Inside a pocket radio, a brittle ferrite rod, 8 mm across, 55 mm long and 15 g, has to be carried above the circuit board and cemented in place. Its winding, 9.6 mm across, covers 26 mm of the length, starting 14 mm from one end, and must touch nothing. The board has two 2.4 mm holes 50 mm apart, through which 2.2 by 6.5 mm tapping screws come up from below a 1.2 mm laminate; the case's back is 17.3 mm above the board, a snatch on the wrist strap throws the rod with about 4 N, and 200,000 are made a year.

Held at one end, the rod would bend as a cantilever at every knock, so I give it a saddle at each end, over the screw holes, joined by a bar 4.6 by 1.5 mm. The winding hangs free between them, over 7 mm from either saddle.

The rod's axis is 10.8 mm above the board. That leaves 4.5 mm between the winding and the bar, and 1.7 mm between the winding and the case. The screws reach 5.3 mm into the saddles and stop 1.5 mm below the rod.

The holder is injection moulded in ABS without slides. The 8.2 mm seats open upward, so that the rod drops in and the mould draws straight: the slot's sides start 8.2 mm apart at the rod's axis and lean outward by 1°, to 8.28 mm at the top. If they leaned as much but reached 8.2 mm only 4.1 mm above the axis, each slot would close to 8.08 mm 0.7 mm above it, an undercut of 0.06 mm a side that drags on the steel and leaves the rod only 0.08 mm to pass. Each seat is closed at its outer end, which places the rod with 0.3 mm of play at either end at the seat's mouth and, because the end walls are drafted, 0.19 mm at the bottom of the rod. The rod must therefore be ordered no longer than 55.3 mm. Pockets from below, on both sides of each screw hole, keep the saddles from being thick lumps.

The model, in CadQuery:

```python
"""Antenna holder."""

from math import radians, tan
import cadquery as cq

DRAFT = 1
RIB_DRAFT = 0.6
INSIDE_R = 0.6
RIB_R = 0.3
BOSS_D = 4.6
PILOT_D = 1.75
ROD_D = 8
ROD_L = 55
HOLDER_WALL = 1.5
ROD_HEIGHT = 10.8
ROD_PLAY = 0.1
ROD_END_PLAY = 0.3
SADDLES, SADDLE_L, SADDLE_W, SADDLE_H, POCKET_H = [(-25, 0), (25, 0)], 8.4, 11.4, 13, 6


def slope(height, angle):
    return abs(height) * tan(radians(angle))


def block(xs, ys, zs, taper, corner, draft=DRAFT):
    """A round-cornered block that narrows from zs[0] to zs[1]: by draft in X and by taper in Y."""
    sections = [
        cq.Sketch()
        .rect(xs[1] - xs[0] - 2 * slope(z - zs[0], draft),
              ys[1] - ys[0] - 2 * slope(z - zs[0], taper))
        .vertices()
        .fillet(corner)
        .moved(cq.Location((0, 0, z)))
        for z in sorted(zs)
    ]
    return (
        cq.Workplane("XY", origin=(sum(xs) / 2, sum(ys) / 2, 0))
        .placeSketch(*sections)
        .loft(ruled=True)
    )


def span(size, middle=0):
    return middle - size / 2, middle + size / 2


def holder_outside():
    """A bar with a saddle at each end, solid. Each saddle is closed at its outer end, which places the rod."""
    seat = ROD_D / 2 + ROD_PLAY
    body = block((SADDLES[0][0], SADDLES[1][0]), span(BOSS_D), (0, HOLDER_WALL), DRAFT, RIB_R)
    for x, y in SADDLES:
        body = body.union(
            block(span(SADDLE_L, x), span(SADDLE_W), (0, SADDLE_H), RIB_DRAFT, INSIDE_R, draft=RIB_DRAFT)
        )
    # The slot's sides lean outward from the rod's axis up, so that nothing overhangs the round seat
    top_y = seat + slope(seat, DRAFT)
    rod = (
        cq.Workplane("YZ")
        .moveTo(-seat, ROD_HEIGHT)
        .threePointArc((0, ROD_HEIGHT - seat), (seat, ROD_HEIGHT))
        .lineTo(top_y, ROD_HEIGHT + seat)
        .lineTo(-top_y, ROD_HEIGHT + seat)
        .close()
        .extrude(ROD_L, both=True)
        .intersect(block(span(ROD_L + 2 * ROD_END_PLAY), span(SADDLE_W), (SADDLE_H, 0), 0, RIB_R))
    )
    return body.cut(rod)


holder = holder_outside()
# Each saddle is cored on both sides of its screw hole
for x, y in SADDLES:
    for ys in ((BOSS_D / 2, SADDLE_W / 2 - HOLDER_WALL), (HOLDER_WALL - SADDLE_W / 2, -BOSS_D / 2)):
        holder = holder.cut(block(span(SADDLE_L - 2 * HOLDER_WALL, x), ys, (0, POCKET_H), DRAFT, RIB_R))

pilot = cq.Solid.makeCone(PILOT_D / 2, PILOT_D / 2 - slope(ROD_HEIGHT, RIB_DRAFT), ROD_HEIGHT)
for x, y in SADDLES:
    holder = holder.cut(cq.Workplane(obj=pilot).translate((x, y, 0)))

result = holder
```
